- Rear door of a robot head, giving volunteers access to plugs and servos without tools.
- Datum: the head's upright centre line, at the height of its nod shaft.
- Opening: 36° either side of straight back, from 5.6 to 100.4 mm up, with 7.4 mm corners.
- The skin round it is about 68 mm in radius at the bottom and 73 near the top, with a lobe bulging to 75 at the upper middle. The door should continue it.
- Two steel hinges, 20 mm tall, stand on the right-hand edge seen from behind, 27 and 79 mm up. Their leaves lie flat at 73.5 mm radius. Each has two 2 × 8 wood screws 12 mm apart, 5.5 mm from the pin.
- A 6 mm magnet waits 28° to the left of straight back, 15 mm up, with its face at 66 mm. A 9 × 1 mm steel disc is to meet it.
- One a year, opened by hand, indoors.

A door in a doubly curved skin only looks right if it has the same curve, so this is a 2 mm piece of that surface in sintered PA12. It is printed upright like the head, so that both shrink alike.

It is 0.4 mm smaller than the nominal line all round, which makes an even 0.8 mm seam with the opening. The corners shrink with it, to 6.6 mm.

Flat leaves can't lie on a round wall. Each hinge therefore gets a flat pad, 7.5 mm deep, which gives the wood screws enough nylon to bite. Pilot holes of 1.5 mm keep the pads from splitting.

At the free edge a boss grows inward to the magnet. A pocket 0.7 mm deep takes the steel disc. Glued in, the disc stands 0.3 mm proud, so that it meets the magnet first and also stops the door in its closed place.

A finger grip 20 mm tall and 3 wide stands about 5 mm out above the magnet, where a pull opens the door most easily.

CAD program (build123d, mm):

```python
"""Hatch."""

import math
from functools import cache
from build123d import *

PILOT = {2: 1.5, 2.2: 1.7}  # for screws that cut their own thread in plastic
WALL = 2
TANK = [(30, -94), (47, -76), (58, -47), (67.5, -3), (72.5, 60)]
VALLEY = [(73, 85), (72.5, 105), (67, 120), (54, 126), (30, 127), (9, 127)]
LOBE = [(74, 85), (75.5, 104), (74.5, 125), (66, 137), (50, 135), (30, 130), (9, 127)]
LOBES, LOBE_FLAT, LOBE_HALF = 4, 4, 20
SEAM = 0.8  # between the hatch and its opening, all round
FAR = 110  # beyond the shell
GLUE_GAP = 0.25
HATCH_HALF, HATCH_LOW, HATCH_TOP, HATCH_CORNER = 36, 6, 100, 7
HINGE_R, HINGE_Z, HINGE_PAD = 73.5, (27, 79), 7.5
HINGE_L = 20
HINGE_W = 18
HINGE_HOLES = (11, 12)
CATCH_TURN, CATCH_Z, CATCH_R = 152, 15, 66
STRIKER_D = 9
STRIKER_T = 1
UP, DOWN = (Align.CENTER, Align.CENTER, Align.MIN), (Align.CENTER, Align.CENTER, Align.MAX)
CUT = Mode.SUBTRACT


def polar(length, angle, start=(0, 0)):
    return (start[0] + length * math.cos(math.radians(angle)), start[1] + length * math.sin(math.radians(angle)))


def radial(turn, r, z):
    """On the head's wall: z outward, y up."""
    return Rot(0, 0, turn) * Location(Plane((0, -r, z), x_dir=(1, 0, 0), z_dir=(0, -1, 0)))


HINGES = [radial(180 + HATCH_HALF, HINGE_R, z) for z in HINGE_Z]
CATCH = radial(CATCH_TURN, CATCH_R, CATCH_Z)


@cache
def meridians():
    upright, inward = (0.03, 1), (-1, 0)
    flank = Edge.make_spline(TANK, [polar(1, 35), upright])
    return flank, *[Edge.make_spline([TANK[-1], *rows], [upright, inward]) for rows in (VALLEY, LOBE)]


def skin_point(step, turn):
    """step runs from -1 at the chin to 0 above the eyes and 1 at the crown, where valley and lobe blend."""
    flank, valley, lobe = meridians()
    if step <= 0:
        p = flank @ (1 + step)
    else:
        low, high = valley @ step, lobe @ step
        aside = low.X * math.sin(math.radians(2 * abs(math.remainder(turn, 360 / LOBES)))) / 2
        fade = min(max((aside - LOBE_FLAT) / (LOBE_HALF - LOBE_FLAT), 0), 1)
        p = low + (high - low) * math.cos(fade * math.pi / 2) ** 2
    return Vector(*polar(p.X, turn - 90), p.Y)


@cache
def tank(inset=0):
    """The tank as one lofted solid; with inset, the room inside a wall of that thickness."""
    flank_rings, crown_rings, spokes, start = 14, 20, 72, 245
    steps = [k / flank_rings - 1 for k in range(flank_rings)] + [k / crown_rings for k in range(crown_rings + 1)]
    rings = [[skin_point(step, start + k * 360 / spokes) for k in range(spokes)] for step in steps]
    sections = []
    for below, ring, above in zip([rings[0], *rings], rings, [*rings[1:], None]):
        normals = [(ring[(k + 1) % spokes] - ring[k - 1]).cross(above[k] - below[k]).normalized() if above else Vector(0, 0, 1) for k in range(spokes)]
        sections.append(Wire([Edge.make_spline([p - n * inset for p, n in zip(ring, normals)], periodic=True, parameters=list(range(spokes + 1)))]))
    return Solid.make_loft(sections)


def hollow_tank(bosses):
    """The tank's wall, with bosses that grow from its inside."""
    with BuildPart() as room:
        add(tank(WALL))
        add(bosses, mode=CUT)
    with BuildPart() as wall:
        add(tank())
        add(room.part, mode=CUT)
    return wall.part


def hatch_cut(gap):
    """The wedge of the back that the hatch takes up, and so much more all round."""
    shift = gap / math.sin(math.radians(HATCH_HALF))
    near, far = [(y * math.tan(math.radians(HATCH_HALF)), y - shift) for y in (FAR / 3, FAR)]
    with BuildPart() as cut:
        with BuildSketch(Plane.XY.offset(HATCH_LOW - gap)):
            Polygon(near, far, (-far[0], far[1]), (-near[0], near[1]), align=None)
        extrude(amount=HATCH_TOP - HATCH_LOW + 2 * gap)
        fillet([e for e in cut.edges() if abs((e % 0).Y) > 0.1], HATCH_CORNER + gap)
    return cut.part


def hinge_pads():
    """Flats under both leaves of the hinges, with their pilot holes."""
    with BuildPart() as pad:
        with BuildSketch():
            RectangleRounded(HINGE_W + 3, HINGE_L + 2, 2)
        extrude(amount=-HINGE_PAD)
    with BuildPart() as pilots:
        with GridLocations(*HINGE_HOLES, 2, 2):
            Cylinder(PILOT[2] / 2, HINGE_PAD + 1, align=DOWN)
    return [place * pad.part for place in HINGES], [place * pilots.part for place in HINGES]


with BuildPart() as boss:
    with Locations(CATCH * Pos(0, 0, 0.3)):
        Cylinder(STRIKER_D / 2 + 1.5, 10, align=UP)
wall, (flats, pilots), leaf = hollow_tank(boss.part), hinge_pads(), hatch_cut(-SEAM / 2)
with BuildPart() as hatch:
    add(wall)
    add(flats)
    add(leaf, mode=Mode.INTERSECT)
    with BuildSketch(radial(CATCH_TURN - 3, CATCH_R + 4, CATCH_Z + 18)):
        SlotOverall(20, 3, rotation=90)  # finger grip
    extrude(amount=6)
    with Locations(CATCH):
        Cylinder(STRIKER_D / 2 + GLUE_GAP, STRIKER_T, align=UP, mode=CUT)
    add(pilots, mode=CUT)

result = hatch.part
```
